When a circuit breaker is drawn out of its cubicle on two rails, something must end the travel before the rails leave their guides. That is this stop, one on each cradle wall; we need 6,000 a year. Sizes are in mm from the stop's axis and the wall's inner face.

- The wall is 3 mm steel sheet.
- The rail's outer face runs 5.3 from the wall. A 6 mm pin in the rail reaches to 1.5 from the wall.
- At full travel, 205, the axis of the rail's pin must stand 7 behind the stop's axis.
- A guide bar lies 5 above the axis, and washers on the rail pass 7 below it.
- The pull is estimated at 150 N and may fall on one side alone. The breaker, up to 40 kg, is still moving when it meets the stop.
- Indoors, for the life of the switchboard.

A plain round stud is enough here, and the travel sets its diameter: two pins whose axes stop 7 apart need radii of 3 and 4, so this one is 8 across. That also leaves 1 mm to the guide bar above.

It stands 4.8 out from the wall. The rail then passes with 0.5 to spare, and the two pins overlap by 3.3.

A 6 mm shank goes through the sheet and is spun over outside into a head 8 across. The 8 mm shoulder seats on the inner face, so the joint resists tipping and can't work loose as a nut could.

The pull acts about 3.15 from the wall: 150 N x 3.15 mm / 21.2 mm³ = 22 MPa in the shank. Most of the strength is left for the jolt of a moving breaker.

C10C is soft enough to head cold and to rivet. Zinc protects it.

The model, in FreeCAD:

```python
"""Wall stop pin. Stops the drawn-out rail with the breaker on it."""

import FreeCAD as App
import Part
from FreeCAD import Vector

RIVET_HEAD = 1.2
SHEET = 3


def turned(start, *steps, edge=0.3):
    """Revolves steps (diameter, length) about z, from z = start, and breaks the two end edges."""
    points, z = [], start
    for d, length in steps:
        points += [(d / 2, z), (d / 2, z + length)]
        z += length
    first, last = points[0][0], points[-1][0]
    points = [(first - edge, start), (first, start + edge), *points[1:-1], (last, z - edge), (last - edge, z)]
    corners = [(0, start), *points, (0, z), (0, start)]
    profile = Part.Face(Part.makePolygon([Vector(x, 0, h) for x, h in corners]))
    return profile.revolve(Vector(0, 0, 0), Vector(0, 0, 1), 360)


def riveted_stud(shank, grip, *steps):
    """A stud that stands on z = 0, its tail spun over behind a plate as thick as grip."""
    return turned(-grip - RIVET_HEAD, (shank + 2, RIVET_HEAD), (shank, grip), *steps)


result = riveted_stud(6, SHEET, (8, 4.8))
Part.show(result)
```
